Driven gear of the middle stage in a robot's wheel gearbox. Datum: the shoulder on its shaft that it is pushed against; sizes run away from that shoulder.
- Driving pinion: 17 teeth, module 0.6, 20°, hardened, 30.6 mm from this gear's axis, teeth from 0.5 to 9.5 mm.
- Ratio 5 to 1.
- Shaft seat: 10.02 mm across, 8 mm long.
- Torque passed to the shaft: 1.8 N m at peak, both ways, at up to 940 rpm.
- A larger gear turns just behind the shoulder, 1 mm beyond the datum. Another gear's hub ends at 9.5 mm, and the case wall is 26.9 mm from the axis.
- Greased for life; 600 a year.

The ratio gives 85 teeth, and with them a 51 mm pitch circle and a 52.2 mm outside, which clears the case wall by 0.8 mm. The teeth are hobbed in 16MnCr5 and case-hardened to match the pinion.

The tooth force is 1.8/0.0255 = 71 N, so a 6 mm face is ample: 71/(6 × 0.6 × 0.44) = 45 MPa. It stands from 2 to 8 mm, inside the pinion's width, with room for the gears on both sides.

A press fit replaces a key. The 10 mm bore on a 10.02 seat, with a 16 mm hub, gives a pressure of about 126 MPa. Over 8 mm, at a friction of 0.12, that holds about 19 N m. The hub's 2 mm step reaches the shoulder and sets the gear's place. Six 10 mm holes lighten the web and leave about 3.7 mm under the teeth.

The part in FreeCAD (millimetres):

```python
"""Slow wheel, about Z. U and u are places along Z: the shoulder lies at z = 55, and the brief's sizes run from it toward -Z."""

import math
import FreeCAD as App
import Part
from FreeCAD import Vector

WHEEL_TEETH = 85
MODULES = (0.5, 0.6, 0.8)
BACKLASH = 0.04  # on each gear


def polar(start, length, angle):
    return start[0] + length * math.cos(math.radians(angle)), start[1] + length * math.sin(math.radians(angle))


LEAD_IN = 0.3
SLOW_SEAT_D, SLOW_WHEEL_U, SLOW_PINION_U = 10, (47, 53), (55, 67)
HUB_WALL = 3
HUB_ROOT = 0.6
LIGHTENINGS = [(6, 8, 13.5), (6, 10, 16), (8, 12, 23)]  # holes in the wheel of each stage: count, diameter, circle's radius


def drilled(at, d, start, end):
    return Part.makeCylinder(d / 2, end - start, Vector(*at, start))


def seat(d, mouth, floor, lead_in=LEAD_IN):
    """A bore with a lead-in at its mouth."""
    bottom = mouth - lead_in
    lead = Part.makeCone(d / 2, d / 2 + lead_in, lead_in, Vector(0, 0, bottom))
    return drilled((0, 0), d, floor, bottom).fuse(lead)


def gear_outline(module, teeth):
    """Involute teeth at 20 degrees, the first on +X."""
    pitch = module * teeth / 2
    base, tip, root = pitch * math.cos(math.radians(20)), pitch + module, pitch - 1.25 * module

    def involute(r):
        a = math.acos(min(base / r, 1))
        return math.degrees(math.tan(a) - a)

    def half(r):
        return math.degrees((math.pi * module / 2 - BACKLASH) / (2 * pitch)) + involute(pitch) - involute(r)

    start = max(base, root)
    edges = []
    for k in range(teeth):
        middle = 360 * k / teeth

        def point(r, s, turn=0):
            return Vector(*polar((0, 0), r, middle + turn + s * half(r)), 0)

        if start > root:
            edges.append(Part.makeLine(point(root, -1), point(start, -1)))
        edges.append(Part.Arc(point(start, -1), point(pitch, -1), point(tip, -1)).toShape())
        edges.append(Part.Arc(point(tip, -1), point(tip, 0), point(tip, 1)).toShape())
        edges.append(Part.Arc(point(tip, 1), point(pitch, 1), point(start, 1)).toShape())
        if start > root:
            edges.append(Part.makeLine(point(start, 1), point(root, 1)))
        edges.append(Part.Arc(point(root, 1), point(root, 0, 180 / teeth), point(root, -1, 360 / teeth)).toShape())
    return Part.Face(Part.Wire(edges))


def toothed(stage, teeth, span):
    face = gear_outline(MODULES[stage], teeth)
    return face.translated(Vector(0, 0, span[0])).extrude(Vector(0, 0, span[1] - span[0]))


def hub(d, end, root):
    """A gear's hub, from its end to the wheel's face."""
    flare = Part.makeCone(d / 2 + HUB_ROOT, d / 2, HUB_ROOT, Vector(0, 0, root))
    return flare.fuse(drilled((0, 0), d, root + HUB_ROOT, end))


def lightening_places(stage):
    count, _, radius = LIGHTENINGS[stage]
    return [polar((0, 0), radius, 360 * (k + 0.5) / count) for k in range(count)]


def lightening_holes(stage, span):
    return [drilled(p, LIGHTENINGS[stage][1], *span) for p in lightening_places(stage)]


stage = 1
bore = SLOW_SEAT_D
span = SLOW_WHEEL_U
hub_end = SLOW_PINION_U[0]

wheel = toothed(stage, WHEEL_TEETH, span)
wheel = wheel.fuse(hub(bore + 2 * HUB_WALL, hub_end, span[1])).removeSplitter()
wheel = wheel.cut(seat(bore, hub_end, span[0]))
for hole in lightening_holes(stage, span):
    wheel = wheel.cut(hole)

result = wheel.removeSplitter()
Part.show(result)
```
